The drive of a bench centrifuge, about 33 kg with its loaded rotor, stands on three soft rubber mounts, and this part joins the motor to them. From the motor's axis, the mounts lie on 90 mm radius at 90°, 210° and 330°; each is 30 mm across with an M8 thread. The motor's foot is 130 mm across and has four M8 threads on 50 mm radius, the first at 45°. A vibration sensor with a 20 × 44 mm flange sits on top, centred 95 mm to the left, with M4 screws 34 mm apart. The drive may tilt 1.5°, when a mount pushes with up to 300 N. Electrical units stand 120 mm from the axis to the right and the rear. 1,500 are needed each year.

All the faces to be joined lie in two parallel planes, so a flat disc does the job. It is laser-cut from S235, 10 mm thick. A mount's 300 N acts 25 mm outside the motor's edge; over a strip as wide as the mount this bends the plate with 7,500 / 500 = 15 MPa. The plate therefore moves as one with the motor, and the sensor reads the drive's true swing.

The radius of 112 mm covers the mounts, which reach 105 mm, and leaves 8 mm to the nearest units for the tilt. Seven 9 mm holes pass the M8 screws. The motor's are driven from below and the mounts' from above, outside the motor's foot.

The two sensor holes are tapped M4 in the plate, so no nuts are needed underneath. The middle has a 50 mm opening.

The model, in OpenSCAD:

```openscad
// Motor plate.

$fn = 96;

ARMOUR = 10;
MOUNT_R = 90;
MOTOR_PLATE_R = 112;
MOTOR_BOLT_R = 50;
SENSOR_AT = [-95, 0];
SENSOR_HOLES = [[0, -17], [0, 17]];  // for the vibration sensor, which cuts the drive at the swing that 30 g too much in one of the rotor's buckets gives at each speed

// Round holes, to be cut from a profile.
module holes(d, places, origin = [0, 0]) {
    translate(origin)
        for (p = places)
            translate(p) circle(d = d);
}

function circle_of(radius, count, start = 0) =
    [for (k = [0 : count - 1])
        let (a = start + 360 * k / count)
        radius * [cos(a), sin(a)]];

linear_extrude(ARMOUR)
    difference() {
        circle(MOTOR_PLATE_R, $fn = 360);
        circle(25);
        holes(9, concat(circle_of(MOUNT_R, 3, 90), circle_of(MOTOR_BOLT_R, 4, 45)));
        holes(4, SENSOR_HOLES, SENSOR_AT);
    }
```
